Two motors reach through a window in a bulkhead, from a wheel bay full of chips into the clean tub. We need a cover for the gap round them, on the tub's side.

Datum: vehicle middle x = 0, floor z = 0. The window spans x = ±102, z = 64 to 146. The motors are 60 across flats, centred at x = ±60, z = 100. They swing with their axle by 2° each way about a point at x = 0, z = 167, and must never touch metal. The bulkhead has M5 threads at x = ±30, z = 158. The tub's floor lies at z = 62.

The motors are already in when the cover goes on, and it can only come from above. Soft foam will be stuck to its face afterwards to close what is left open. It carries no load. Two per vehicle, 100 a year.

Because the motors are already there, closed holes are out. The guard is a flat plate with two slots that are open at the bottom, so it drops over both motors like a comb.

Each slot is 74 wide, 7 more than the motor on each side, and ends at z = 137 with rounded corners. At 2° the motor's flank, up to 79 below the pivot, moves 2.8 sideways, so about 4 mm stays free. The foam covers that.

The plate is 224 wide and runs from z = 63 to 168. It laps the window by 10 at the sides and 22 at the top, and stands 1 mm off the tub's floor. Legs of 15 remain outside the slots and a tongue of 46 between them.

With no load, 1.5 mm DC01 is enough, laser-cut and zinc-plated. Two 5.5 holes take the screws above the window.

The model, in build123d:

```python
"""Motor guard."""

from functools import cache
from build123d import *

COVER_T = 1.5  # all covers
WHEEL_R = 100
DRIVE_X, DRIVE_PLATE_T = 158, 10  # outer face of the drive plates; sizes along a drive count from here
MOTOR_AXIS = 88
MOTOR_SIZE = 60
MOTOR_ROOM = 7
TUB_Y = 340
FLOOR_Z = 62
MOTOR_X = DRIVE_X - DRIVE_PLATE_T - MOTOR_AXIS
CLEAR = {3: 3.4, 4: 4.5, 5: 5.5, 6: 6.6, 8: 9, 10: 11}  # clearance holes
FRONT = (0, -1, 0)


def facing(way, points):
    """Places at the points, with their z along way."""
    return [Plane(point, z_dir=way).location for point in points]


def grid(xs, ys, zs):
    return [(x, y, z) for x in xs for y in ys for z in zs]


def pm(*values):
    """Each value to both sides."""
    return [sign * value for value in values for sign in (-1, 1)]


GUARD_SCREWS = facing(FRONT, grid(pm(30), [TUB_Y - COVER_T], [158]))


def oblong(plane, us, vs, corner=0):
    """A rectangle between two pairs of coordinates."""
    with BuildSketch(plane) as sketch:
        with Locations((sum(us) / 2, sum(vs) / 2)):
            Rectangle(us[1] - us[0], vs[1] - vs[0])
        if corner:
            fillet(sketch.vertices(), corner)
    return sketch.sketch


def drill(d, places, depth=20):
    """Holes along the places' z, to depth on both sides of them."""
    with Locations(*places):
        Hole(d / 2, depth)


@cache
def make_motor_guard():
    """Shuts the bulkhead's window round the motors, with room for twice their swing."""
    face, half = Plane.XZ.offset(-TUB_Y), MOTOR_SIZE / 2 + MOTOR_ROOM
    with BuildPart() as part:
        extrude(oblong(face, pm(112), (FLOOR_Z + 1, 168), 3), COVER_T)
        for x in pm(MOTOR_X):
            extrude(oblong(face, [x + dx for dx in pm(half)], (0, WHEEL_R + half), 20), COVER_T, mode=Mode.SUBTRACT)
        drill(CLEAR[5], GUARD_SCREWS)
    return part.part


result = make_motor_guard()
```
